- Pivot for one side of a robot's elbow: fixed in the lower arm's cheek, it carries the elbow housing on a ball bearing while a cable bundle passes through it.
- Datum: the cheek's outer seat face, distances inward. The cheek has a 78 mm H7 bore, 9 mm long, and six M3 threads on an 85 mm circle. Outside, the seat lies in a recess 92 mm across.
- Bearing 60 x 78 x 10 from 16 to 26 mm. Its outer ring slides in the housing, where nothing stops it from walking inward.
- A lip seal for a 78 mm shaft sits in the housing from 11 to 16 mm.
- The bundle is 14.5 mm thick and leaves at about 42 degrees to the axis, flexing at every stroke. It is tied to a bracket that turns with the housing and reaches into the pivot from inside, up to 14 mm from the datum; the bracket's corners sweep a circle of 48 mm.
- Load up to about 500 N across the axis; 260 degrees of swing at 520 deg/s; hosed down.
- Part and bearing go in and out together from outside. 4,000 a year.

One turned piece in C45 does three jobs on one axis, and steel lets the bearing seat and the seal's track be ground. But C45 rusts, and the hose reaches the 2 mm of track that lie open between cheek and housing; rust there would wear the lip and let water in. So the 78 mm land wears 0.03 mm of hard chrome, as a hydraulic rod does. Its steel is ground to 77.90 mm, plated with the bearing's seat masked, and the chrome is ground to 77.96 mm, the size in the model.

The 78 mm land fits the cheek's bore and runs on as the track for the lip seal. An O-ring in its groove closes the bore. A 65 mm step locates the bearing, whose inner ring is pressed on a 60 mm seat. Since the housing can't hold the bearing, the seat runs 2.2 mm past it, with a 1 mm groove for a light retaining ring. Only 0.9 mm of wall is left under that groove, enough for a ring that just stops the bearing from walking.

The bore is 53 mm, flared at both ends, so the leaning bundle meets no sharp edge. The 4 mm flange takes six M3 screws. Two more M3 threads in it take jacking screws, which push the trunnion out against its O-ring.

The model, in build123d:

```python
"""Elbow trunnion. z = 0 is the cheek's outer seat face, and inward is -Z.
The 78 mm land is drawn at its finished size, over 0.03 mm of ground hard chrome."""

import math
from typing import NamedTuple
from build123d import *

PLAY = 0.04  # off the pilot's diameter
PRESS = 0.01  # most interference of a ball bearing's inner ring; the outer rings slide in H7 bores
LEAD_IN = 0.5
BARREL_Y = 64  # from the arm's middle to the end of the elbow housing
ARM_SEAT = 75


def ring(pcd, count, start=0):
    return [(pcd / 2 * math.cos(a), pcd / 2 * math.sin(a)) for k in range(count) for a in [math.radians(start + 360 * k / count)]]


O_GROOVE = 2
O_DEPTH = 1.2
SHOULDER_BEARING, ELBOW_BEARING = (80, 100, 10), (60, 78, 10)  # 6816, 6812
SHOULDER_SEAL = (SHOULDER_BEARING[1], 110, 5)
BEARING_Y = BARREL_Y - SHOULDER_SEAL[2] - SHOULDER_BEARING[2]
SNAP_RING, SNAP_GROOVE, SNAP_NOSE = (58.3, 65.3, 0.8), 1, 2.2  # the ring's inside, outside and thickness; its groove's width; how far the seat runs past the bearing
ELBOW_TRUNNION = 91
TRUNNION_FLANGE = 4
ELBOW_TRUNNION_SCREWS = ring(85, 6)
PILOT_GROOVE, RING_GAP = 4.5, 1  # from a trunnion's flange to the far side of its O-ring, and from its land to the bearing's outer ring
UP = Plane.XY
PITCH, FINE = {3: 0.5, 4: 0.7, 5: 0.8, 6: 1, 10: 1.5}, 1  # coarse pitches by thread size, and the fine one
CLEAR = {3: 3.4, 4: 4.5, 5: 5.5}
MIDDLE = [(0, 0)]


class Holes(NamedTuple):
    """Holes that go down from a plane. kind: through, flat (counterbore), tapped (blind), threaded (through),
    reamed (through), dowel (reamed, blind), gauge (the same, in a jig), seat (bored, with a lead-in), pocket,
    back (faced from the far side) or back chamfer."""
    what: str
    kind: str
    plane: Plane
    points: list
    d: float
    depth: float
    fine: bool = False

    @property
    def pitch(self):
        return FINE if self.fine else PITCH.get(self.d, 0)


def trunnion_holes(screws):
    return [Holes("flange screws", "through", UP.offset(TRUNNION_FLANGE), screws, CLEAR[3], TRUNNION_FLANGE),
            Holes("jacking screws", "threaded", UP.offset(TRUNNION_FLANGE), ring(2 * screws[0][0] - 1, 2, 90), 3, TRUNNION_FLANGE)]


def turned(profile, plane=Plane.XY):
    """A profile of (radius, height) corners, revolved about the plane's normal."""
    outline = Wire.make_polygon([plane.from_local_coords((r, 0, z)) for r, z in profile])
    return Solid.revolve(Face(outline), 360, Axis(plane.origin, plane.z_dir))


def drill(rows):
    """Cuts rows of Holes out of the part that is being built."""
    for h in rows:
        r = h.d / 2
        if h.kind in ("tapped", "dowel"):
            core, floor = ((h.d - h.pitch) / 2, h.depth + 3 * h.pitch) if h.kind == "tapped" else (r - 0.1, h.depth + 1)
            profile = [(r, 0), (r, -h.depth), (core, -h.depth), (core, -floor), (0, -floor - core * math.tan(math.radians(20)))]
        elif h.kind == "gauge":
            profile = [(r, 0), (r, -h.depth), (r - 0.1, -h.depth), (0, -h.depth - (r - 0.1) * math.tan(math.radians(31)))]
        elif h.kind == "seat":
            profile = [(r + LEAD_IN, 0), (r, -LEAD_IN), (r, -h.depth), (0, -h.depth)]
        elif h.kind == "back chamfer":
            profile = [(r, 0), (r + h.depth, -h.depth), (0, -h.depth)]
        else:
            profile = [(r, 0), (r, -h.depth), (0, -h.depth)]
        lift = 0.2 if h.kind == "threaded" else 0
        tool = turned([(0, lift), (profile[0][0], lift), *profile[1:]])
        add([place * tool for place in on(h.plane, h.points)], mode=Mode.SUBTRACT)


def on(plane, points=MIDDLE, z=0):
    """The places of points on a plane, z above it."""
    return [plane.location * Pos(x, y, z) for x, y in points]


def broken(corners):
    """A turned profile in which each corner (radius, height, chamfer) is cut back by its chamfer."""
    out = []
    for k, (r, z, *cut) in enumerate(corners):
        near = [Vector(c[0] - r, c[1] - z).normalized() for c in (corners[k - 1], corners[(k + 1) % len(corners)])]
        out += [(r + v.X * cut[0], z + v.Y * cut[0]) for v in near] if cut else [(r, z)]
    return out


def round_piece(profile, holes=()):
    with BuildPart() as piece:
        with BuildSketch(Plane.XZ):
            Polygon(*profile, align=None)
        revolve(axis=Axis.Z)
        drill(holes)
    return piece.part


def grooved(profile, holes, d, z):
    """A turned piece with an O-ring's groove, from z upward, in its pilot of diameter d."""
    with BuildPart() as piece:
        add(round_piece(profile, holes))
        with BuildSketch(UP.offset(z)):
            Circle(d / 2)
            Circle(d / 2 - O_DEPTH, mode=Mode.SUBTRACT)
        extrude(amount=O_GROOVE, mode=Mode.SUBTRACT)
    return piece.part


def pilot(d, play=PLAY):
    return (d - play) / 2


def journal(bearing):
    """The radius of a bearing's seat, in the middle of k5."""
    return (bearing[0] + min(PRESS, bearing[0] / 2000)) / 2


def trunnion_profile(flange, bearing, nose=0):
    """The flange bears on z = 0, the pilot runs on as the seal's land, and a nose stands beyond the bearing.
    The bore is flared at both ends for the harness."""
    tip, bore, seat, land = BEARING_Y - nose - ARM_SEAT, bearing[0] / 2 - 3.5, journal(bearing), pilot(bearing[1])
    shoulder, abutment = tip + nose + bearing[2], bearing[0] / 2 + 2.5
    return broken([(bore, tip + 6), (bore + 2.2, tip, 0.4), (seat, tip, LEAD_IN), (seat, shoulder), (abutment, shoulder),
                   (abutment, shoulder + RING_GAP), (land, shoulder + RING_GAP, 1), (land, 0),
                   (flange / 2, 0), (flange / 2, TRUNNION_FLANGE, 0.3), (bore, TRUNNION_FLANGE, 8)])


with BuildPart() as trunnion:
    add(grooved(trunnion_profile(ELBOW_TRUNNION, ELBOW_BEARING, SNAP_NOSE), trunnion_holes(ELBOW_TRUNNION_SCREWS), ELBOW_BEARING[1], -PILOT_GROOVE))
    with BuildSketch(UP.offset(BEARING_Y - ARM_SEAT)):
        Circle(SNAP_RING[1] / 2)
        Circle(SNAP_RING[0] / 2, mode=Mode.SUBTRACT)
    extrude(amount=-SNAP_GROOVE, mode=Mode.SUBTRACT)

result = trunnion.part
```
